- Joins two flush 1.2 mm body panels at an upright seam, from inside. The nose panel stays with the strip; the side panel must come off from outside.
- Datum: the seam line; heights from the floor.
- The side panel has holes for M5 screws 25 mm behind the seam, at 548 and 855 mm.
- The seam runs from 497 to 965 mm.
- Inside the nose panel, another bracket begins 27 mm ahead of the seam, from 886 mm up.
- Load: only the panels' own weight and knocks.
- Rain and hosing. Only one hand fits behind the panel, so nothing loose there.
- 300 a year.

Nothing loose may sit behind the panel, so the strip holds two pressed-in M5 clinch nuts. Their 6.4 mm holes match the side panel's screws.

It is flat 1.2 mm DC01, the same sheet as the panels, laser-cut with no bend and painted after it is welded to the nose. At 64 mm wide it laps the nose by 22 mm, enough for the welds and still 5 mm short of the neighbouring bracket. The other 42 mm lies behind the side panel and leaves 17 mm of sheet beyond the nuts' centres.

The strip covers 515 to 895 mm. Both screws fall well inside that, so it need not run the whole seam. Its corners have a 4 mm radius.

The model, in build123d:

```python
"""Seam strip, drawn lying flat: X points ahead, with the seam at X = -205, and Y is the height from the floor."""

import math
from build123d import *

TIN = 1.2  # body panels
SEAM_Z = 965
SEAM_X = -205
NOSE_LOW = 505
SEAM_SCREWS = ((-230, 548), (-230, 855))
CLINCH_HOLE = 6.4
Z = Vector(0, 0, 1)
CUT = Mode.SUBTRACT


def outline(*corners):
    """A face through corners (x, y), rounded corners (x, y, radius) and lobes."""
    points, radii = [Vector(*c[:2]) for c in corners], [c[2] if len(c) > 2 else 0 for c in corners]
    sides, runs, edges = [], [], []
    for p, q, r, s in zip(points, points[1:] + points[:1], radii, radii[1:] + radii[:1]):
        r, s, way = max(-r, 0), max(-s, 0), (q - p).normalized()
        lean = (r - s) / (q - p).length
        out = way * lean + way.cross(Z) * math.sqrt(1 - lean * lean)
        sides.append((p + out * r, q + out * s))
    for k, (p, r) in enumerate(zip(points, radii)):
        (before, start), (end, after) = sides[k - 1], sides[k]
        if r < 0:
            runs.append([start, p - (end - start).normalized().cross(Z) * r, end])
        elif r > 0:
            a, b = (before - p).normalized(), (after - p).normalized()
            half = math.acos(a.dot(b)) / 2
            runs.append([p + a * (r / math.tan(half)), p + (a + b).normalized() * (r / math.sin(half) - r), p + b * (r / math.tan(half))])
        else:
            runs.append([p])
    for run, following in zip(runs, runs[1:] + runs[:1]):
        if len(run) == 3:
            edges.append(Edge.make_three_point_arc(*run))
        if (run[-1] - following[0]).length > 1e-6:
            edges.append(Edge.make_line(run[-1], following[0]))
    return Face(Wire(edges))


def window(x, y, r):
    return [(x[0], y[0], r), (x[1], y[0], r), (x[1], y[1], r), (x[0], y[1], r)]


def each(place):
    return place if isinstance(place, list) else [place]


def slab(corners, t, place=Location(), mode=Mode.ADD):
    """An outline extruded by t, at one place or a list of them."""
    solid = Solid.extrude(outline(*corners), Z * t)
    add([solid.moved(p) for p in each(place)], mode=mode)


def holes(d, points, place=Location(), depth=60):
    """Through holes along the Z of place."""
    add([Solid.make_cylinder(d / 2, 2 * depth).moved(place * Pos(*p, -depth)) for p in points], mode=CUT)


t = TIN
corners = window((SEAM_X - 42, SEAM_X + 22), (NOSE_LOW + 10, SEAM_Z - 70), 4)
windows = ()
bores = [(CLINCH_HOLE, SEAM_SCREWS)]

with BuildPart() as plate:
    slab(corners, t)
    for opening in windows:
        slab(opening, t, mode=CUT)
    for d, points in bores:
        holes(d, points)

result = plate.part
```
